Job: the side wall of a square passage in which a mouse is weighed. The whole passage rests on a load cell, so each wall should stay under 25 g.

Take the entry end and the top of the floor as datum. Floor and roof are clear PVC plates 150 mm long and 36 mm wide, with 30 mm between them. The corridor is 30 mm wide, centred on the plates. Sensor heads stand 22 mm from the centre line on both sides and must not be touched. Their infrared beams cross the wall 7 mm above the floor, at 6 mm and 116 mm from the entry end.

Staff want to watch the animal. The passage is wiped with 70 % ethanol and washed at 50 °C. A mouse may push with 2 N, and a hand may press on the roof with 20 N. Two go into each product, so 60 a year.

The wall has to be clear to the eye and to infrared, and survive ethanol. Acrylic would craze, so I use clear PVC, which also bonds to the floor and roof with solvent cement.

It is a plain strip, 150 x 30 x 3 mm. At 3 mm its outer face comes flush with the 36 mm plates, 4 mm clear of the sensor heads, and each long edge offers 150 x 3 = 450 mm² to the cement. It weighs 13.5 cm³ x 1.38 g/cm³ = 19 g.

Both beams pass straight through the material. Windows would let urine out and give a mouse an edge to gnaw, so there are no holes.

Sawing from 3 mm strip gives the whole shape, with no tooling. The faces keep the clear surface of the stock. The loads are slight: 20 N on two such walls is 20 / (2 x 450) = 0.02 MPa.

The model, in build123d:

```python
"""Scale tube wall, lying flat: x runs from the entry end, y = 0 is halfway up the wall, 15 above the floor, and z runs from the outer face to the inner one."""

from build123d import *

BORE, WALL = 30, 3
SCALE_TUBE = 150
DOOR_GAP = 4
LEAF_GROOVE = 1.3  # depth of a groove for a door, which this wall doesn't have


def slab(x0, x1, y0, y1, z0, z1, mode=Mode.ADD):
    with Locations(((x0 + x1) / 2, (y0 + y1) / 2, (z0 + z1) / 2)):
        Box(abs(x1 - x0), abs(y1 - y0), abs(z1 - z0), mode=mode)


length = SCALE_TUBE
groove = None

with BuildPart() as wall:
    slab(0, length, -BORE / 2, BORE / 2, 0, WALL)
    if groove:
        slab(groove - DOOR_GAP / 2, groove + DOOR_GAP / 2, -BORE / 2, BORE / 2, WALL - LEAF_GROOVE, WALL, Mode.SUBTRACT)

result = wall.part
```
